Where a robot's tool cables can be unplugged, on the flank of the forearm, we need a holder for the plugs.

It is fixed to a machined pad, 76 mm along the arm and 96 high, with four M6 threads at 50 × 70. The following must point along the arm:

- two bulkhead couplings, M25 thread, 36 mm collars and nuts, with long plugs to front and rear, all to be gripped by hand;
- an air valve 48 wide, 66 deep and 96 long, mounted by its end face with two M6 threads 30 mm apart, reaching rearward;
- a loop of spare cable, held in a rubber grommet for a 50 mm hole, 57 mm over its rim.

The parts weigh just over 1 kg together, but the arm swings fast. The holder may stand out 100 mm from the pad. 1,000 a year.

The pad faces sideways and the plugs point along the arm, so the plate needs one right-angle bend. I use an L of 3.04 mm S235, cut by laser with all its holes and bent once.

The foot lies on the pad and the leg stands out 84 mm, within the 100 allowed. Both are 270 mm high, because the fittings need a row: valve at the top, then the two couplings, then the grommet. The couplings are 63 mm apart. That leaves 27 mm between their collars, enough for a finger beside each plug. Behind the leg, the valve is also 27 mm from the upper coupling's nut. With that coupling 13 mm higher, this gap would be only 14 mm, too tight for a finger.

All fittings sit 48 mm out from the pad. The coupling collars then clear the foot by 27 mm, and the 50 mm grommet hole keeps 11 mm of sheet to the leg's free edge. The leg is at the foot's rear edge, so the valve and the rear plugs hang free behind it.

The foot reaches well beyond the pad at both ends. This stiffens the long leg along its whole bend.

The two coupling holes are 25.5 mm. At 25 mm, the thread's own size, a hole cut slightly small would not take its coupling. The 36 mm collars and nuts still cover the wider holes.

The model, in FreeCAD:

```python
"""Coupling bracket, from the middle of the pad's face: X forward along the arm, Y down, Z out from the pad."""

import math
import FreeCAD as App
import Part
from FreeCAD import Vector


def grid(length, width):
    return sorted({(i * length / 2, j * width / 2) for i in (-1, 1) for j in (-1, 1)})


CLEAR = {3: 3.4, 4: 4.5, 5: 5.5, 6: 6.6, 8: 9, 10: 11, 12: 13.5, 16: 17.5, 24: 26}
SIDE_SCREWS = grid(50, 70)
SIDE_PLATE, SIDE_LEG, SIDE_THICK = (-50, 60, -150, 120), 84, 3.04
COUPLINGS, COUPLING_OUT, COUPLING_HOLE, VALVE_AT, VALVE_SCREWS, GUIDE_AT, GUIDE_HOLE = (10, -53), 48, 25.5, -122, grid(0, 30), 86, 50  # the coupling holes give an M25 thread 0.5 of play


def folded(line, thick, y0, y1, cuts):
    """A strip bent along the (x, z) corners of its middle line, with an inside radius of one thickness."""
    (x, top), (_, z), (end, _) = line
    half, radius = thick / 2, 1.5 * thick
    cx, cz = x + radius, z + radius

    def point(px, pz):
        return Vector(px, y0, pz)

    def bend(r, start, stop):
        middle = point(cx - r * math.sqrt(0.5), cz - r * math.sqrt(0.5))
        return Part.Arc(start, middle, stop).toShape()

    outer = [point(x - half, top), point(x - half, cz), point(cx, z - half), point(end, z - half)]
    inner = [point(end, z + half), point(cx, z + half), point(x + half, cz), point(x + half, top)]
    profile = Part.Wire([
        Part.LineSegment(outer[0], outer[1]).toShape(),
        bend(radius + half, outer[1], outer[2]),
        Part.LineSegment(outer[2], outer[3]).toShape(),
        Part.LineSegment(outer[3], inner[0]).toShape(),
        Part.LineSegment(inner[0], inner[1]).toShape(),
        bend(radius - half, inner[1], inner[2]),
        Part.LineSegment(inner[2], inner[3]).toShape(),
        Part.LineSegment(inner[3], outer[0]).toShape(),
    ])
    sheet = Part.Face(profile).extrude(Vector(0, y1 - y0, 0))
    return sheet.cut(cuts)


def base_hole(x, y, d):
    """A drill through the plate, along Z."""
    return Part.makeCylinder(d / 2, SIDE_THICK + 2, Vector(x, y, -1), Vector(0, 0, 1))


def leg_hole(y, z, d):
    """A drill through the leg, along X."""
    return Part.makeCylinder(d / 2, SIDE_THICK + 2, Vector(SIDE_PLATE[0] - SIDE_THICK / 2 - 1, y, z), Vector(1, 0, 0))


cuts = [base_hole(x, y, CLEAR[6]) for x, y in SIDE_SCREWS]
cuts += [leg_hole(y, COUPLING_OUT, COUPLING_HOLE) for y in COUPLINGS]
cuts += [leg_hole(VALVE_AT + y, COUPLING_OUT + z, CLEAR[6]) for y, z in VALVE_SCREWS]
cuts.append(leg_hole(GUIDE_AT, COUPLING_OUT, GUIDE_HOLE))

SIDE_FOLD = ([(SIDE_PLATE[0], SIDE_LEG), (SIDE_PLATE[0], SIDE_THICK / 2), (SIDE_PLATE[1], SIDE_THICK / 2)], SIDE_THICK, *SIDE_PLATE[2:], cuts)

result = folded(*SIDE_FOLD)
Part.show(result)
```
